- This piece is the foot of a robot's arm tower. It stands on the deck, joins two uprights and carries the battery's beam behind.
- Datum: the deck's top, the robot's middle plane, and the vertical face that the battery's beam butts against.
- Uprights: inner faces 34 mm either side of the middle. M4 screws come in from outside, 7 and 23 mm above the deck and 6 mm forward of the beam's face.
- Deck: two M4 screws with nuts, 8 mm either side of the middle and 6.5 mm forward.
- Beam: two M4 screws from the front, 8 mm either side and 23 mm up.
- Moment on the deck joint: 1 N m at most, when the arm presses on its lower stop.
- Pupils assemble it by hand. 2,000 a year.

The piece needs square faces on the bottom, both ends and the back, with room inside for screw heads. A shallow tray gives all of them from one blank. It is 68 mm long to fit between the uprights, 30 wide and 10 deep, and stands on its long side.

2,000 a year don't pay for a press tool, so it is laser cut from 2 mm 5052-H32 and folded on four sides. The inside bend radius equals the thickness. The screw holes in the walls start less than 0.5 mm from the bends, and the back's upper and lower pairs, one of which takes the beam's screws, less than 1 mm. Folding would pull them all out of round. So they are left out of the blank, and drilled after folding.

The upright screws have no room for nuts, so the end walls are tapped M4. The other screw holes are 4.1 mm.

The arm's 1 N m bends the wall on the deck. Only two screws hold that wall, 2.5 mm from the bend, so the load spreads over little more than their 7 mm heads: about 12 mm of width at each. That is 24 mm, or 16 mm³, so the stress is about 63 MPa. The alloy yields near 190.

Gaps at the corners let the four walls fold without touching.

The model, in CadQuery:

```python
"""Short tray, drawn lying on its back: z = 0 is the face that the beam butts against, +z is forward and +y is up. The deck's top is at y = -15."""

import cadquery as cq

PITCH = 8
HOLE = 4.1
BIG_HOLE = 8
M4 = 4
SHEET_T = 2  # also the inside radius of its bends
TRAY_W, TRAY_H, SHORT_TRAY = 30, 10, 68
TRAY_END_HOLE, TRAY_SIDE_HOLE, TRAY_SLOT_END = 6, 6.5, 5.5  # heights above the floor's outside
TRAY_RELIEF, TRAY_GAP = 0.5, 0.4


def bend_section(plane, edge, rise, t):
    """A sheet of thickness t that runs from edge to edge and turns up at both to the height rise."""
    return (
        cq.Workplane(plane)
        .moveTo(0, 0)
        .lineTo(edge - 2 * t, 0)
        .tangentArcPoint((edge, 2 * t), relative=False)
        .lineTo(edge, rise)
        .lineTo(edge - t, rise)
        .lineTo(edge - t, 2 * t)
        .tangentArcPoint((edge - 2 * t, t), relative=False)
        .lineTo(0, t)
        .mirrorY()
    )


def tray_pattern(length):
    """Along a tray: where its slots, large holes and small holes are."""
    odd = [s * x for x in range(PITCH, length // 2 - PITCH, 2 * PITCH) for s in (-1, 1)]
    slots = [x for x in odd if abs(x) > PITCH]
    return slots, [x + PITCH for x in sorted(odd)[:-1]], odd


length = SHORT_TRAY

slots, large, small = tray_pattern(length)
bend, stop = 2 * SHEET_T, 2 * SHEET_T + TRAY_RELIEF

# Floor with its bends, relieved at the corners
part = bend_section("YZ", TRAY_W / 2, TRAY_H, SHEET_T).extrude(length / 2 - stop, both=True)
part = part.union(bend_section("XZ", length / 2, TRAY_H, SHEET_T).extrude(TRAY_W / 2 - stop, both=True))

# Walls above the bends
walls = (
    cq.Workplane("XY", origin=(0, 0, bend))
    .pushPoints([(0, s * (TRAY_W - SHEET_T) / 2) for s in (-1, 1)])
    .rect(length, SHEET_T)
    .pushPoints([(s * (length - SHEET_T) / 2, 0) for s in (-1, 1)])
    .rect(SHEET_T, TRAY_W - 2 * (SHEET_T + TRAY_GAP))
    .extrude(TRAY_H - bend)
)
part = part.union(walls)

# Holes in the floor, and slots that run out through the sides
floor_holes = (
    cq.Workplane("XY")
    .pushPoints([(x, 0) for x in large])
    .circle(BIG_HOLE / 2)
    .pushPoints([(x, 0) for x in small])
    .circle(HOLE / 2)
    .pushPoints([(x, y) for x in (-PITCH, PITCH) for y in (-PITCH, PITCH)])
    .circle(HOLE / 2)
    .pushPoints([(x, s * (PITCH + TRAY_W / 4)) for x in slots for s in (-1, 1)])
    .slot2D(TRAY_W / 2 + HOLE, HOLE, 90)
    .extrude(TRAY_SLOT_END)
)

# Holes through the sides
side_holes = (
    cq.Workplane("XZ")
    .pushPoints([(x, TRAY_SLOT_END) for x in slots] + [(x, TRAY_SIDE_HOLE) for x in (-PITCH, PITCH)])
    .circle(HOLE / 2)
    .extrude(TRAY_W, both=True)
)

# Tapped holes through the ends
end_holes = (
    cq.Workplane("YZ")
    .pushPoints([(y, TRAY_END_HOLE) for y in (-PITCH, 0, PITCH)])
    .circle(M4 / 2)
    .extrude(length, both=True)
)

result = part.cut(floor_holes).cut(side_holes).cut(end_holes)
```
